Staff and patients hold a bent steel rail round an X-ray detector, and at two places staff also press buttons there. Design the front half of the grip that carries two buttons; a back half closes it from behind. The rail is a tube of 25 mm diameter and 2 mm wall. Its front has three 8 mm holes, 17 mm apart, and its back a 4 mm hole opposite the middle one for a 3.5 mm tapping screw. Each button is 14 mm in diameter and 9 mm high, with thin leads that run inside the rail. A drawer passes 19 mm above the rail's axis. Hands in gloves pull with up to 300 N, and the grip must not turn or slide. It is wiped with disinfectant. Quantity: 240 a year.

With button seats, hollow bosses and a half-round shell in one piece, this would need a mould with a core. For 240 a year I print it from PA12 powder and paint it.

The shell is half of a 37 mm cylinder, 78 mm long, which gives a 6 mm wall over the rail. A full round would come within half a millimetre of the drawer, so the sides are cut flat at 15 mm from the axis, and 4 mm stays free.

Two 18 mm bosses carry the buttons in seats 3.5 mm deep, so 5.5 mm stands out to be felt. The seats are 0.2 mm wider than the buttons, so these are glued in all round, which also keeps disinfectant from the leads. Behind each seat a hollow 7.5 mm stub enters the rail's hole. It keeps the leads off the steel edge. A third, solid stub in the middle reaches into the rail and takes the tapping screw from the back half.

Together the three stubs keep the grip from turning and sliding. The parting face stops 0.2 mm short of the rail's middle, so that the halves clamp.

The part in FreeCAD (millimetres):

```python
"""Grip front. The rail's axis is y; z points to the front, where the buttons are, and x up to the drawer."""

import FreeCAD as App
import Part
from FreeCAD import Vector

GRAB_D = 25
GRIP_D = 37
GRIP_L = 78
GRIP_BUTTON = 17
GRIP_FLATS = 30  # across the two flats; the drawer passes over the upper one
GRIP_BOSS = 7.5


def grip_half():
    """Lies round the rail, which runs along y."""
    r = GRIP_D / 2
    start, along = Vector(0, -GRIP_L / 2, 0), Vector(0, 1, 0)
    half = Part.makeCylinder(r, GRIP_L, start, along)
    half = half.makeFillet(3, [e for e in half.Edges if isinstance(e.Curve, Part.Circle)])
    half = half.cut(Part.makeCylinder(GRAB_D / 2, GRIP_L, start, along))
    box = Part.makeBox(GRIP_FLATS, GRIP_L, r + 1, Vector(-GRIP_FLATS / 2, -GRIP_L / 2, 0.2))
    return half.common(box).removeSplitter()


half = grip_half()
spots = [s * GRIP_BUTTON for s in (-1, 1)]
seat = GRAB_D / 2 + 1
half = half.fuse([Part.makeCylinder(9, GRIP_D / 2 - seat, Vector(0, y, seat)) for y in spots]).removeSplitter()
# lines the hole for the button's leads
half = half.fuse([Part.makeCylinder(GRIP_BOSS / 2, 4, Vector(0, y, seat - 4)) for y in spots]).removeSplitter()
# reaches into the rail, and takes the screw
half = half.fuse(Part.makeCylinder(GRIP_BOSS / 2, 14, Vector(0, 0, GRIP_D / 2 - 2 - 14))).removeSplitter()

half = half.cut([Part.makeCylinder(14.2 / 2, 3.5, Vector(0, y, GRIP_D / 2 - 3.5)) for y in spots])
half = half.cut([Part.makeCylinder(5 / 2, GRIP_D / 2, Vector(0, y, 0)) for y in spots])
half = half.cut(Part.makeCylinder(2.6 / 2, GRIP_D / 2 - 1))

result = half.removeSplitter()
Part.show(result)
```
